This mount hangs a gear motor under a bogie plate, where its pinion drives a sliding rack. Datum: motor axis at the motor's front face; x outward, y across the rail, heights toward the plate.

- Motor: 36 mm body, 22 mm spigot 2 high, 8 mm shaft, M3 threads at (±10, ±10), 7 deep.
- Plate: underside at 22; M3 threads at (±6, ±66.5) and (±6, ±75), 3 mm dowels at (0, ±73).
- Pinion: 37.6 across, hub from 6.5 up, teeth from 13.5 to 21.
- Rack: pitch line at x -18, tips at -17.2, passing over y ±55. Backlash 0.12.
- Fuse blocks below, y ±33 to ±54, with wires that need room up to height 9.5.
- A board holder is screwed on at (12.5, ±19), a cable finger at (-12, -22.5) and (-5, -22.5), both M3.

Peak tooth force is 130 N. 800 a year, no casting dies.

A backlash of 0.12 mm means that the pinion's axis must stay put beside the rack. The mount is therefore one rigid bridge, milled from 6061, and two dowels 146 mm apart place it on the plate. Eight M3 screws clamp the feet, which are 7 mm thick, so that friction holds the 130 N of tooth force.

At 32 mm wide it clears the rack's tips by 1.2 mm. The pinion sits in a well 50 mm wide, with 6 mm to spare on each side. The well's floor is 6 mm thick, which ends 0.5 mm below the pinion's hub and lets M3 x 12 countersunk screws reach 6 mm into the motor. A 22 mm recess centres the motor by its spigot.

Outside y ±32 the underside steps up to height 10, so the fuse wires pass beneath. The floor also has the threads for board holder and cable finger, which come off with the drive as one unit.

The part in OpenSCAD (millimetres):

```openscad
// Motor mount. Origin on the motor's axis and face.

$fn = 96;
eps = 0.01;

CLEAR_3 = 3.4;
DOWEL_FREE = 3.05;
PLATE_Z = 130;
PINION_X = 92;
MOUNT_Z = 108;
MOUNT_FLOOR = 6;
MOUNT_W = 32;
MOUNT_FOOT = 7;
MOUNT_STEPS_UNDER = [32, 62];
MOUNT_STEPS_OVER = [25, 53];
MOUNT_HALF_L = 79;
MOUNT_HOLE_X = 6;
MOUNT_HOLE_Y = [66.5, 75];
MOUNT_DOWEL_Y = 73;
MOUNT_WEB = [10, 16];
MOUNT_CORNER_R = 4;
GEARMOTOR_HOLE = 10;
FINGER_X = 83.5;
FINGER_Y = -30;
FINGER_HOLE = [3.5, 7.5];
BOARD_PLATE_HOLE = [12.5, 19];

// Each value with both signs.
function pm(values) = [for (v = values, sign = [-1, 1]) sign * v];

// All points with these coordinates.
function grid(xs, ys) = [for (x = xs, y = ys) [x, y]];

// Through holes between two heights.
module holes(points, d, bottom, top) {
    for (p = points)
        translate([p[0], p[1], bottom - eps])
            cylinder(d = d, h = top - bottom + 2 * eps);
}

// Seats for ISO 10642 heads, 90 degrees, open at the top.
module countersunk(points, d, clear, bottom, top) {
    holes(points, clear, bottom, top);
    for (p = points)
        translate([p[0], p[1], top - 0.62 * d])
            cylinder(r1 = d / 2, r2 = 1.12 * d + eps, h = 0.62 * d + eps);
}

top = PLATE_Z - MOUNT_Z;
under = MOUNT_WEB[0];
over = MOUNT_WEB[1];
boss = MOUNT_STEPS_UNDER[0];
web = MOUNT_STEPS_UNDER[1];
well = MOUNT_STEPS_OVER[0];
leg = MOUNT_STEPS_OVER[1];

side = [
    [boss, 0], [boss, under], [web, under], [web, top - MOUNT_FOOT],
    [MOUNT_HALF_L, top - MOUNT_FOOT], [MOUNT_HALF_L, top],
    [leg, top], [leg, over], [well, over], [well, MOUNT_FLOOR]
];

module body() {
    intersection() {
        rotate([90, 0, 90])
            linear_extrude(MOUNT_W + 2, center = true)
                polygon(concat(side, [for (i = [len(side) - 1 : -1 : 0]) [-side[i][0], side[i][1]]]));

        // Plan with rounded ends
        translate([0, 0, -1])
            linear_extrude(top + 2)
                hull()
                    for (p = grid(pm([MOUNT_W / 2 - MOUNT_CORNER_R]), pm([MOUNT_HALF_L - MOUNT_CORNER_R])))
                        translate(p) circle(MOUNT_CORNER_R);
    }
}

difference() {
    body();

    // Motor shaft and its collar
    holes([[0, 0]], 12, 0, MOUNT_FLOOR);
    translate([0, 0, -eps]) cylinder(d = 22, h = 2.5 + eps);

    // Gearmotor screws
    countersunk(grid(pm([GEARMOTOR_HOLE]), pm([GEARMOTOR_HOLE])), 3, CLEAR_3, 0, MOUNT_FLOOR);

    // Screws and dowels in the feet
    holes(grid(pm([MOUNT_HOLE_X]), pm(MOUNT_HOLE_Y)), CLEAR_3, top - MOUNT_FOOT, top);
    holes(grid([0], pm([MOUNT_DOWEL_Y])), DOWEL_FREE, top - MOUNT_FOOT, top);

    // Board plate and finger
    holes(grid([BOARD_PLATE_HOLE[0]], pm([BOARD_PLATE_HOLE[1]])), 3, 0, MOUNT_FLOOR);
    holes(grid([for (x = pm([FINGER_HOLE[0]])) FINGER_X - PINION_X + x], [FINGER_Y + FINGER_HOLE[1]]),
          3, 0, MOUNT_FLOOR);
}
```
